A vacuum gripper's frame has inner and outer cross rails, and we need the struts that tie them together. There are four struts per gripper, so 800 a year.

The cross rails are 30 mm square aluminium profile with 8 mm slots, whose lips are 2.2 mm thick. Measured from the gripper's centre, the inner rail's outer face lies at 150 mm and the outer rail's inner face at 395 mm. The struts meet them square, 135 mm to each side of the centre line. There each rail has an 8.5 mm cross hole that lets a hex key through to its slot.

The outer rail carries one suction cup at its middle, which takes about 260 N in a hard lift and twice that if half the cups fail. Its ends are held by other rails. The strut may be no higher than the rails. Oil drips on it. Customers rearrange these frames, so it must come apart with a key.

The gap is 395 - 150 = 245 mm, so that is the length. I use the same 30 mm slotted profile in 6063-T6 as the rails. It lies flush with them, needs no tooling of ours, and its slots can take more fittings when a customer changes the frame.

The profile has a 6.8 mm bore down its middle, which is the core size for M8. So each end is simply tapped, 24 mm deep. An M8 button-head screw lies in the rail's slot, and a key through the cross hole turns it. The head pulls the slot's lips against the end of the strut. An M8 x 20 gets 17.8 mm of thread, over twice its diameter.

Sawing and tapping are the only work. The saw cut has to be square, because the joint bears on the whole end face.

The model, in build123d:

```python
"""Short rail: the strut, along X. The origin is its own middle, which lies 272.5 mm out from the gripper's centre."""

import math
from collections import namedtuple
from build123d import *

UP = (0, 0, 1)
LEFT = (0, 1, 0)
RIGHT = (0, -1, 0)
AHEAD = (1, 0, 0)
PITCH = {3: 0.5, 4: 0.7, 5: 0.8, 6: 1, 8: 1.25, 10: 1.5, 12: 1.75, 16: 2}
Drilling = namedtuple("Drilling", "at along d depth thread pitch", defaults=(0, 0))  # thread: the tapped depth


def tapped(at, along, d, thread, pitch=None):
    pitch = pitch or PITCH[d]
    return Drilling(at, along, d, thread + math.ceil(3 * pitch), thread, pitch)


FRAME, PROFILE, CROSS_AT = 850, 30, 135
PROFILE_SLOT, PROFILE_BORE = [(4.1, 15), (4.1, 12.8), (8.25, 12.8), (8.25, 10.3), (4, 6)], 6.8  # 30 x 30, slot 8
RAIL_AT = (FRAME - PROFILE) / 2
SHORT_RAIL = RAIL_AT - CROSS_AT - PROFILE


def place(origin, z=UP, x=None):
    x = x or (LEFT if abs(Vector(z).normalized().X) > 0.9 else AHEAD)
    return Plane(origin, x_dir=x, z_dir=z).location


def revolved(corners, rounded=0):
    """A solid of revolution from corners (radius, z)."""
    with BuildPart() as solid:
        with BuildSketch(Plane.XZ) as half:
            Polygon(*corners, align=None)
            if rounded:
                fillet(half.vertices().filter_by(lambda v: v.X > 0), rounded)
        revolve(axis=Axis.Z)
    return solid.part


def core_size(hole):
    return round(hole.d - hole.pitch + 0.001, 1)


def drills(holes):
    """What drill and tap take out; threads are plain, at their major diameter."""
    cutters = []
    for hole in holes:
        r = core_size(hole) / 2
        thread = [(hole.d / 2, 0), (hole.d / 2, hole.thread), (r, hole.thread)] if hole.thread else [(r, 0)]
        cutters.append(place(hole.at, hole.along) * revolved([(0, 0), *thread, (r, hole.depth), (0, hole.depth + 0.6 * r)]))
    return cutters


def rail_holes(length, across=(), tapped_ends=True):
    return [Drilling((x, PROFILE / 2, 0), RIGHT, 8.5, PROFILE + 1) for x in across] + [tapped((s * length / 2, 0, 0), (-s, 0, 0), 8, 24) for s in (1, -1) if tapped_ends]


SHORT_RAIL_HOLES = rail_holes(SHORT_RAIL)


def profile_section():
    with BuildSketch() as section:
        RectangleRounded(PROFILE, PROFILE, 2)
        with PolarLocations(0, 4):
            Polygon(*PROFILE_SLOT[::-1], *[(-x, y) for x, y in PROFILE_SLOT], align=None, mode=Mode.SUBTRACT)
        Circle(PROFILE_BORE / 2, mode=Mode.SUBTRACT)
    return section.face()


length = SHORT_RAIL
holes = SHORT_RAIL_HOLES

with BuildPart() as part:
    extrude(Plane.YZ * profile_section(), length / 2, both=True)
    add(drills(holes), mode=Mode.SUBTRACT)

result = part.part
```
